Every wheel that runs loose in the robot's tracks turns on two ball bearings on a fixed axle. Between each bearing and the side plate that carries the axle there is a 20 mm gap, and this part fills it.

Take the bearing's outer face as zero. The plate's face is at 20 mm; its hole for the axle is 15.4 mm. The axle is 14.99 mm in diameter and passes right through. The bearing's inner ring is 15 mm in the bore and 21.4 mm outside; beyond that lie its rubber seal and the turning outer ring, which must not be touched. An M8 screw in the axle's end clamps plate, this part and the inner ring together with up to 10 kN. The area is wet and gritty. We need 240 a year.

The part is a plain spacer in compression. It is turned from 6061-T6 bar, parted off and faced to 20 mm, since its length places the wheel between the plates. Anodising protects it from grit and water.

The outside diameter is 20 mm. It stays 0.7 mm inside the edge of the bearing's inner ring all round, so it presses on the ring and never on the seal. The bore of 15.2 mm slides over the axle by hand with 0.2 mm of play.

Edges are broken by 0.3 mm, which leaves a flat ring from 15.8 to 19.4 mm, or about 100 mm². At 10 kN the pressure is 100 MPa, well below the yield of 6061-T6, near 275. The flat starts outside the plate's 15.4 mm hole, so with the parts centred all of it bears on metal.

Both ends are alike, so it cannot go in the wrong way round.

The part in CadQuery (millimetres):

```python
"""Axle sleeve."""

import cadquery as cq

AXLE_D = 15
SLEEVE_L, SLEEVE_D = 20, 20

result = (
    cq.Workplane("XY")
    .circle(SLEEVE_D / 2)
    .circle((AXLE_D + 0.2) / 2)
    .extrude(SLEEVE_L)
    .edges("%CIRCLE")
    .chamfer(0.3)
)
```
